A crane carriage hangs from a rope sheave set between two upright posts. This part closes the mast side of that space and carries one end of the sheave's fixed pin.

Datum: the sheave axis, on the face towards the sheave.
- Posts: inner faces at 235 mm left and right, 4 mm structural steel tube.
- A boss with a 70 mm round foot is welded on at the datum. It brings 7.3 kN upwards, about 10 mm out from the face.
- Two blocks, 30 mm wide and 60 mm high, are welded on at 220 mm left and right.
- A rope shroud, 171 mm inside radius, is welded on edgewise round the lower half. It needs holding at its two sides only.
- Free height: 260 mm above the axis, 290 mm below. Free depth towards the mast: 50 mm.
- Indoors, in a painted frame. 80 a year.

The pin's load has to travel sideways from the boss to the posts, so a flat plate welded along both side edges does the job. I laser cut it from 5 mm S235, 470 mm wide to fill the opening.

It runs from 145 mm below the axis to 163 mm above, with a 290 mm wide crest up to 190 mm. That gives 308 mm of weld length on each post. It also backs the shroud at both sides, while the shroud's lowest part hangs free below the edge.

Two horizontal slits, 200 × 8 mm, and four upright ones, 72 × 8 mm, lie above and below the boss. Between the upright slits 128 mm of plate remains on each side, so the shear is 7,300 / (2 × 128 × 5) = 6 MPa. The blocks beside the posts help against the small tipping moment from the boss.

CAD program (CadQuery, mm):

```python
"""Sheave plate. y is up; z = 0 is the face towards the mast, so the datum lies at z = BACK_T, on the face towards the sheave."""

import cadquery as cq

UPRIGHT_W = 750
POST_W = 140
OPENING = UPRIGHT_W - 2 * POST_W
SHEAVE_Z = 970
BACK_T, BACK_BOTTOM, BACK_TOP, BACK_CREST, BACK_CREST_W = 5, 825, 1133, 1160, 290
SLIT_W, SLIT_L, SLIT_H, SLIT_Y, SLIT_DZ = 8, 200, 72, 50, 100

base = cq.Workplane("XY", origin=(0, BACK_BOTTOM - SHEAVE_Z, 0))
crest = base.box(BACK_CREST_W, BACK_CREST - BACK_BOTTOM, BACK_T, centered=(True, False, False))
long_slits = (
    cq.Workplane("XY")
    .pushPoints([(0, -SLIT_DZ), (0, SLIT_DZ)])
    .slot2D(SLIT_L, SLIT_W)
    .extrude(BACK_T)
)
cross_slits = (
    cq.Workplane("XY")
    .rarray(2 * SLIT_Y, 2 * SLIT_DZ, 2, 2)
    .slot2D(SLIT_H, SLIT_W, 90)
    .extrude(BACK_T)
)

back = (
    base.box(OPENING, BACK_TOP - BACK_BOTTOM, BACK_T, centered=(True, False, False))
    .union(crest)
    .cut(long_slits)
    .cut(cross_slits)
)

result = back
```
